Wheels throw water and grit at both ends of a cart's battery bay, and a wall must close each end. Heights count from the bay's floor and widths from its centre line: side panels stand at ±132 mm; two lengthwise rails fill the corners outside ±102 mm from 146 mm upward; and the plate above lies at 176 mm. The wall seats on a frame of 30 mm wide tube faces, upright ones outside ±102 mm and level ones centred at 15 and 161 mm, with M6 threads at ±70 mm in the level ones. It carries only spray and small stones, and 200 are made a year.

Nothing loads this wall, so low mass and a good seat for the seal decide it. I use 2 mm 5052 sheet, flat, cut by laser and powder-coated. The tube faces back it all round, and the open field between them is only 204 x 116 mm.

The outline is a stepped plate. Its lower part is 263 mm wide and 143 mm high, which leaves 0.5 mm to each side panel and 3 mm below the rails. Above that it narrows to 198 mm, so that it passes between the rails with 3 mm on each side for their weld beads, and it ends at 175 mm, 1 mm short of the plate. These gaps needn't be tight, because the seal is a bed of non-setting sealant on the tube faces behind the sheet. Four 7 mm holes take the M6 screws with 0.5 mm of play for a welded frame.

The part in CadQuery (millimetres):

```python
"""Bulkhead, drawn flat: X runs across the bay from its centre line and Y upward, with the bay's floor at Y = 125."""

import cadquery as cq

TUBE = 30
FRAME_Y = 132  # outer faces
FRAME_BOTTOM = 125
INNER_Y = FRAME_Y - TUBE
SEAT_Z = 271  # underside of the axle rails
MID_Z = SEAT_Z + TUBE / 2
LOW_Z = FRAME_BOTTOM + TUBE / 2
COVER_T = 2
FRAME_HOLE = 7  # ISO 273 coarse; the frame is drilled in one jig after welding
BULKHEAD_SCREW_Y = 70
BULKHEAD_SCREWS = [(y, z) for y in (-BULKHEAD_SCREW_Y, BULKHEAD_SCREW_Y) for z in (LOW_Z, MID_Z)]
PLATE_Z = SEAT_Z + TUBE


def pad(width, y, thickness, radius):
    return (
        cq.Workplane("XY")
        .center(0, sum(y) / 2)
        .rect(width, y[1] - y[0])
        .extrude(thickness)
        .edges("|Z")
        .fillet(radius)
    )


wall = (
    pad(2 * FRAME_Y - 1, (FRAME_BOTTOM, SEAT_Z - 3), COVER_T, 2)
    .union(pad(2 * INNER_Y - 6, (FRAME_BOTTOM, PLATE_Z - 1), COVER_T, 2))
    .faces(">Z")
    .workplane(origin=(0, 0, 0))
    .pushPoints(BULKHEAD_SCREWS)
    .hole(FRAME_HOLE)
)

result = wall
```
